- Job: locates and holds the battery of a mobile robot; the battery slides in from the rear.
- Datum: x = 0 on the centre plane, y = 0 at the wheel axle with the rear positive, z = 0 on the chassis ledges.
- Battery: 140 wide, 360 long, 84 high, 6.7 kg, centred at y = -6.
- A foam pad, 100 × 24, 8 thick and squeezed to 5.5, sits at each end of the battery, centred at z = 18.
- A flat clamp bar closes the rear at y = 179.5, with M5 screws from behind at x = ±86, z = 18.
- It stands on two steel ledges that begin at y = ±143; nothing supports it between them.
- Room: x = ±82 beside the wheel carriers (y = -60 to 60), ±100 elsewhere.
- Dry interior, with knocks from door strips. 120 a year.

The battery must slide in, sit without rattle and bridge a gap of about 286 mm. A channel does all three. I bend it from 2 mm S235, which welds to the steel ledges.

Inside it is 142 mm wide, 1 mm of play each side. The walls are 30 mm high: they guide the pack and stiffen the span, so the floor can have a 100 × 300 mm window to save weight.

At the front a 110 mm wide tab is bent up as the stop for the first pad. At the rear each wall runs on as a tongue and turns outward into an ear, with a hole for a pressed-in M5 nut at x = ±86. The clamp bar then pulls against the ears and squeezes both pads.

The side walls end 4 mm short of the front stop's face, and the tongues start 6 mm above the tray's underside, so no two bends meet in a corner. Everything comes from one laser blank.

The part in build123d (millimetres):

```python
"""Battery tray. A channel that bridges the ledges, with a stop in front and two ears for the clamp. z = 0 is its underside."""

from build123d import *

BASE_L = 540
PLATE_T, SHEET_T = 3, 2
LEDGE_Z = 110
LEDGE_TOP = LEDGE_Z + PLATE_T
BATTERY_W = 140
BATTERY_L = 360
BATTERY_Y = -6
BATTERY_PLAY = 1
BAY_H, BAY_WINDOW, CLAMP_L, CLAMP_H, CLAMP_SCREW_X = 30, (100, 300, 10), 192, 24, 86
PAD_L = 100
PAD_FITTED = 5.5
CLAMP_Z = LEDGE_TOP + BAY_H - CLAMP_H / 2
BAY_FRONT, BAY_BACK = (BATTERY_Y + s * (BATTERY_L / 2 + PAD_FITTED) for s in (-1, 1))
CLINCH = {4: (5.4, 7.9, 2), 5: (6.4, 8.7, 2), 6: (8.7, 11, 4)}  # shank, body, height


def pair(x, y):
    return [(-x, y), (x, y)]


def rounded(points):
    """A closed outline through (u, v) or (u, v, corner radius)."""
    with BuildSketch(mode=Mode.PRIVATE) as outline:
        with BuildLine():
            Polyline(*[p[:2] for p in points], close=True)
        make_face()
        for u, v, radius in (p for p in points if len(p) == 3):
            fillet(outline.vertices().sort_by_distance((u, v, 0))[0], radius)
    face = outline.face()
    return face if face.normal_at().Z > 0 else -face


def folded(points, thick, radius):
    """Section of a sheet with square bends: its face runs through the points, and the metal lies to their left."""
    ways = [(Vector(b) - Vector(a)).normalized() for a, b in zip(points, points[1:])]
    lefts = [Vector(-w.Y, w.X) * thick for w in ways]
    near, far = [points[0]], [tuple(Vector(points[0]) + lefts[0])[:2]]
    for point, a, b, p, q in zip(points[1:], ways, ways[1:], lefts, lefts[1:]):
        turns_left = a.cross(b).Z > 0
        near.append((*point, radius + thick * turns_left))
        far.append((*tuple(Vector(point) + p + q)[:2], radius + thick * (not turns_left)))
    return rounded([*near, points[-1], tuple(Vector(points[-1]) + lefts[-1])[:2], *far[::-1]])


def holes(places, diameter, plane=Plane.XY):
    """Round holes through all that lies along the plane's normal, as a body to subtract."""
    with BuildPart(mode=Mode.PRIVATE) as pins:
        with BuildSketch(plane):
            with Locations(*places):
                Circle(diameter / 2)
        extrude(amount=BASE_L, both=True)
    return pins.part


x, start, end = BATTERY_W / 2 + BATTERY_PLAY + SHEET_T, BAY_FRONT + 2 * SHEET_T, BAY_BACK - 8 * SHEET_T
with BuildPart() as tray:
    with BuildSketch(Plane.XZ.offset(-end)):
        add(folded([(-x, BAY_H), (-x, 0), (x, 0), (x, BAY_H)], SHEET_T, SHEET_T))
    extrude(amount=end - start)
    with BuildSketch(Plane.YZ):
        add(folded([(BAY_FRONT - SHEET_T, BAY_H), (BAY_FRONT - SHEET_T, 0), (start + 10, 0)], SHEET_T, SHEET_T))
    extrude(amount=PAD_L / 2 + 5, both=True)
    with BuildSketch(Plane.XY.offset(BAY_H - CLAMP_H)):
        add(folded([(x, end - 10), (x, BAY_BACK - SHEET_T), (CLAMP_L / 2, BAY_BACK - SHEET_T)], SHEET_T, SHEET_T))
        mirror(about=Plane.YZ)
    extrude(amount=CLAMP_H)
    with BuildSketch():
        with Locations((0, (start + end) / 2)):
            RectangleRounded(*BAY_WINDOW)
    extrude(amount=SHEET_T, mode=Mode.SUBTRACT)
    add(holes(pair(CLAMP_SCREW_X, CLAMP_Z - LEDGE_TOP), CLINCH[5][0], Plane.XZ), mode=Mode.SUBTRACT)

result = tray.part
```
